Three fingers of a prosthetic hand bend at a middle joint, where a push link turns the fingertip. This part joins fingertip, joint and link. From the joint's axis, x runs to the tip, y to the back of the hand and z across the finger, with 0 in the middle.

- Finger bone: a fork 10 mm wide inside, with a 2 mm joint pin through it. A bridge of the fork lies 8.5 mm behind the axis.
- Push link: 2.5 mm thick, z = -3.55 to -1.05, eye 5.2 mm across on a 3 mm pin. The pin stands 4 mm behind the axis, 10° toward the back.
- Fingertip: a printed core that begins at x = 9.6. Its pocket for the root is 7 x 10 mm, up to x = 17.2.
- Load: 60 N at the fingertip, which puts 620 N in the link.
- 15 a year, all alike.

The lever arm is only 4 mm, so 60 N at the tip becomes 620 N at the tail, and the part has to be metal. I mill it from 7075-T6 plate, 9.8 mm thick, which leaves 0.1 mm on each side in the fork.

A 2.7 mm slit takes the link. It runs from the tail past the joint to x = 3.5. This leaves an ear of 1.25 mm on one side of the link and 5.85 mm on the other. Even if the thin ear took half the push, the pin would press it with 310 / (3 x 1.25) = 83 MPa.

The tail pin's hole is reamed to 2.99 mm for a press fit and stops 8 mm deep, so the pin can't walk out on that side. The joint's hole is 2.03 mm and turns on its pin.

Forward, a root of 6.8 x 9.8 mm runs to x = 17. About 7 mm of it lies in the core, pressing the resin with some 18 MPa at most.

The model, in FreeCAD:

```python
"""Tip lever. Bonded into a finger's core; the curl link pushes its tail."""

import math
import FreeCAD as App
import Part
from FreeCAD import Vector

PLAY = 0.1
SLIP = 0.03
DOWEL = 0.01
FORK_GAP = 5
SMALL_PIN = 2
TAIL_R = 4
TAIL_AT = 170
CURL_Z = -3.55
CURL_T = 2.5
CURL_PIN = 3
CURL_EYE_R = 2.6
TIP_TANG = 17
TIP_HALF = 3.4


def polar(r, angle, centre=(0, 0)):
    return centre[0] + r * math.cos(math.radians(angle)), centre[1] + r * math.sin(math.radians(angle))


def heading(a, b):
    return math.degrees(math.atan2(b[1] - a[1], b[0] - a[0]))


def lobe(a, ra, b, rb, z):
    """Two circles and the tangents between them."""
    way, spread = heading(a, b), math.degrees(math.acos((ra - rb) / math.dist(a, b)))
    back = [Vector(*polar(ra, angle, a), z) for angle in (way + spread, way + 180, way - spread)]
    front = [Vector(*polar(rb, angle, b), z) for angle in (way - spread, way, way + spread)]
    edges = [
        Part.Arc(*back).toShape(),
        Part.LineSegment(back[2], front[0]).toShape(),
        Part.Arc(*front).toShape(),
        Part.LineSegment(front[2], back[0]).toShape(),
    ]
    return Part.Face(Part.Wire(edges))


TONGUE, CLEVIS = (PLAY - FORK_GAP, FORK_GAP - PLAY), (CURL_Z - PLAY, CURL_Z + CURL_T + PLAY)  # a tongue's faces, and those of its slit for the curl link
TAIL = polar(TAIL_R, TAIL_AT)
height = TONGUE[1] - TONGUE[0]

tang = Part.makeBox(TIP_TANG, 2 * TIP_HALF, height, Vector(0, -TIP_HALF, TONGUE[0]))
tang = tang.makeFillet(0.5, [e for e in tang.Edges if e.BoundBox.ZLength > 1])
lever = lobe((0, 0), 3.6, TAIL, CURL_EYE_R, TONGUE[0]).extrude(Vector(0, 0, height))
lever = lever.fuse(tang).removeSplitter()

# slit for the curl link, open at the tail and both sides
slit = Part.makeBox(3.5 + 10, 12, CLEVIS[1] - CLEVIS[0], Vector(-10, -6, CLEVIS[0]))
lever = lever.cut(slit)

# reamed through for the small pin
lever = lever.cut(Part.makeCylinder((SMALL_PIN + SLIP) / 2, height, Vector(0, 0, TONGUE[0])))

# reamed blind from below for the curl pin, with the drill's point at its end
r, depth = (CURL_PIN - DOWEL) / 2, 8
lever = lever.cut(Part.makeCylinder(r, depth, Vector(*TAIL, TONGUE[0])))
lever = lever.cut(Part.makeCone(r, 0, 0.6 * r, Vector(*TAIL, TONGUE[0] + depth)))

result = lever.removeSplitter()
Part.show(result)
```
